A pod on the right of a robot's head houses a camera and a light. Datum: robot centre on the floor; x forward, "out" to the right, then height.

- It sits on a shell face 195 out at height 741 and 199 out at 1,061, curved in plan at 2.16 m radius.
- Tapping screws, 3.5 x 16, come out through the 3.5 mm shell at x −84, height 965; 52, 950; −46, 858. Leads pass at −30, 915.
- The camera, 22 x 22 x 14, hangs inward from a plane 229.5 out, centred at x 2, height 906, on two 2.9 mm screws 14 apart. It looks forward, 25 degrees down.
- Its window is a curved slit about x −16: outer radius 73 at height 922, inner radius 60 at 916, from x −4 below to height 931 above.
- A light cover, 92 x 28, shines up and outward, centred at x −16, 217.5 out, height 987.

Stay within 274 of the centre axis. 2,000 a year.

The pod is a thin, hollow shape, open toward the shell, with bosses inside, so it is moulded in ABS with 2.5 mm walls and painted to match the shell.

Its round lower part shrinks from 88 mm radius at 190 out to 55 mm at the outer face, 240 out. The flanks therefore lean well over and leave the mould sideways without further draft. The top slopes steeply outward and 15 degrees down toward the front, which gives the light cover its flat seat. The furthest corner is about 250 mm from the centre axis.

The back is cut to the shell's curve, and the rim's last 0.8 mm stands square to the shell, so it doesn't end in a sharp lip. Three drafted bosses take the screws from inside the shell, so none show. Two more bosses reach in from the outer face to the camera's plane.

The slit and the light opening narrow outward, so their lenses go in from behind. The slit's slanted edges are chamfered by 1.6 mm, since they would run out to a feather edge.

The model, in CadQuery:

```python
"""Right pod, made as the left one's mirror image.
The origin is the robot's centre on the floor; X points forward, Y left and Z up, so "out" is +Y while the left pod is built, and -Y in the result."""

import math
import cadquery as cq

SIDES = (1, -1)  # both ways from a middle
PILOT = {2.9: 2.3, 3.5: 2.8}  # pilot hole for each tapping screw
THIN_WALL = 2.5  # smaller mouldings
DRAFT = 1
UPPER_ROWS = [(741, 195, 251, 4), (1061, 199, 255.6, 4)]
POD_X = -16
POD_BASE = (190, 88, 924, 1028)  # y, radius, height of the round's centre, height of the top edge at POD_X
POD_FACE = (240, 55, 914, 953)
POD_SLOPE = 15  # the top edge falls toward the front
POD_LIGHT = (92, 28)
POD_SCREWS = [(POD_X - 68, 965), (POD_X + 68, 950), (POD_X - 30, 858)]  # x, z
POD_CAMERA = (POD_X + 18, 229.5, 906)  # middle of its seat
POD_CAMERA_TILT, POD_CAMERA_PITCH = 25, 14
POD_LAND = 1.6  # the window's slanted edges are cut back so far, and end 0.7 thick
POD_RIM = 0.8  # its flanks end square to the shell over this height
POD_DRAW = (1.2, 1.85)  # how far its flanks and its top draw in for each mm of wall


def tan(angle):
    return math.tan(math.radians(angle))


def peg(d, length, at, way, draft=DRAFT):
    """A drafted boss or core pin: d at its tip, growing along way."""
    cone = cq.Solid.makeCone(d / 2, d / 2 + length * tan(draft), length, cq.Vector(at), cq.Vector(way))
    return cq.Workplane(obj=cone)


def section(z, face, corner, angle, inset=0):
    """The body's outline: four face arcs and four corner arcs, tangent to each other."""
    s, c = math.sin(math.radians(angle)), math.cos(math.radians(angle))
    step = (corner - face) / ((math.sqrt(2) - 1) * s - 1 + c)
    centre, radius = step * s, face - inset - step * (s + 1 - c)
    u, v, diagonal = centre + radius * c, centre + radius * s, (corner - inset) / math.sqrt(2)
    arcs = [
        cq.Edge.makeThreePointArc(cq.Vector(u, -v, z), cq.Vector(face - inset, 0, z), cq.Vector(u, v, z)),
        cq.Edge.makeThreePointArc(cq.Vector(u, v, z), cq.Vector(diagonal, diagonal, z), cq.Vector(v, u, z)),
    ]
    return cq.Wire.assembleEdges(
        [arc.rotate(cq.Vector(0, 0, 0), cq.Vector(0, 0, 1), 90 * k) for k in range(4) for arc in arcs]
    )


def upper_body(inset=0):
    return cq.Workplane(obj=cq.Solid.makeLoft([section(*row, inset) for row in UPPER_ROWS], True))


def pod_outline(y, radius, centre, top):
    left, right = POD_X - radius, POD_X + radius
    return (
        cq.Workplane("XZ", origin=(0, y, 0))
        .moveTo(left, centre)
        .threePointArc((POD_X, centre - radius), (right, centre))
        .lineTo(right, top - radius * tan(POD_SLOPE))
        .lineTo(left, top + radius * tan(POD_SLOPE))
        .close()
        .val()
    )


def pod_body(inset=0):
    """The left pod's outer form."""
    share = 1 - inset / (POD_FACE[0] - POD_BASE[0])
    front = [b + (f - b) * share for b, f in zip(POD_BASE, POD_FACE)]
    grown = [
        (y, r - POD_DRAW[0] * inset, centre, top - POD_DRAW[1] * inset)
        for y, r, centre, top in (POD_BASE, front)
    ]

    def rounded(edge):
        middle = edge.Center()
        return middle.y > POD_BASE[0] + 1 and (middle.y > POD_FACE[0] - 4 or middle.z > POD_BASE[2] + 5)

    body = cq.Workplane(obj=cq.Solid.makeLoft([pod_outline(*row) for row in grown], True))
    return body.edges().filter(rounded).fillet(5 - inset)


def pod_light_zone():
    """A drafted prism across the pod, through the outline of its light."""
    # the plane of the pod's sloping top, at the middle of its light
    low = cq.Vector(POD_X, POD_FACE[0], POD_FACE[3])
    high = cq.Vector(POD_X, POD_BASE[0], POD_BASE[3])
    along = cq.Vector(1, 0, -tan(POD_SLOPE))
    middle = low + (high - low) * 0.45
    outlines = []
    for y in (-8, 8):
        out = -y * tan(DRAFT)
        facet = cq.Plane(middle + cq.Vector(0, y, 0), along, along.cross(low - high))
        outlines.append(
            cq.Workplane(facet).rect(POD_LIGHT[0] - 8, POD_LIGHT[1] - 8).offset2D(4 + out, "arc").val()
        )
    return cq.Workplane(obj=cq.Solid.makeLoft(outlines, True))


def pod_window_outline(y, grow=0):
    """The curved slit on the pod's forward flank."""
    _, radius, centre, _ = POD_FACE
    inner, outer, top = radius + 5 - grow, radius + 18 + grow, centre + 17 + grow
    inner_z, outer_z = centre + 2, centre + 8
    start = 12 - grow
    k = math.sqrt(0.5)
    return (
        cq.Workplane("XZ", origin=(POD_X, y, 0))
        .moveTo(start, outer_z - math.sqrt(outer**2 - start**2))
        .threePointArc((outer * k, outer_z - outer * k), (outer, outer_z))
        .lineTo(outer, top)
        .lineTo(inner, top)
        .lineTo(inner, inner_z)
        .threePointArc((inner * k, inner_z - inner * k), (start, inner_z - math.sqrt(inner**2 - start**2)))
        .close()
        .val()
    )


def pod_window_zone():
    """A drafted prism across the pod, through the curved slit on its forward flank."""
    y = POD_BASE[0] + 5
    outlines = [pod_window_outline(y), pod_window_outline(y + 50, -50 * tan(0.7))]
    return cq.Workplane(obj=cq.Solid.makeLoft(outlines, True))


def pod_camera_seats():
    angle = math.radians(90 - POD_CAMERA_TILT)
    across = cq.Vector(math.cos(angle), 0, math.sin(angle)) * (POD_CAMERA_PITCH / 2)
    return [cq.Vector(POD_CAMERA) + across * s for s in SIDES]


def is_feather_edge(edge):
    """Where the window's sides run out at a slant in the pod's flank."""
    middle = edge.Center()
    outside = 212.5 < middle.y < 219  # the wide side, on the outer skin
    inside = 225 < middle.y < 228.5  # the narrow side, on the inner skin
    return edge.Length() >= 5 and middle.x > 0 and middle.z < 930 and (outside or inside)


def make_left_pod():
    pod = pod_body().cut(upper_body(-POD_RIM))
    rim = cq.Solid.extrudeLinear(pod.faces("<Y").val(), cq.Vector(0, -2 * POD_RIM, 0))
    pod = pod.union(cq.Workplane(obj=rim)).cut(pod_body(THIN_WALL))

    boss_limit, pin_limit = pod_body(THIN_WALL / 2), pod_body(THIN_WALL - 0.3)
    for x, z in POD_SCREWS:
        pod = pod.union(peg(6.4, 50, (x, POD_BASE[0], z), (0, 1, 0), 0.6).intersect(boss_limit))
        pod = pod.cut(peg(PILOT[3.5] - 0.3, 30, (x, POD_BASE[0] + 30, z), (0, -1, 0), 0.55).intersect(pin_limit))
    for seat in pod_camera_seats():
        pod = pod.union(peg(5.6, POD_FACE[0] - seat.y - 1, seat, (0, 1, 0)))
        pod = pod.cut(peg(PILOT[2.9], 8.5, seat + cq.Vector(0, 8.5, 0), (0, -1, 0), 0.5))

    pod = pod.cut(upper_body()).cut(pod_window_zone())
    pod = pod.edges().filter(is_feather_edge).chamfer(POD_LAND)
    return pod.cut(pod_light_zone())


result = make_left_pod().mirror("XZ")
```
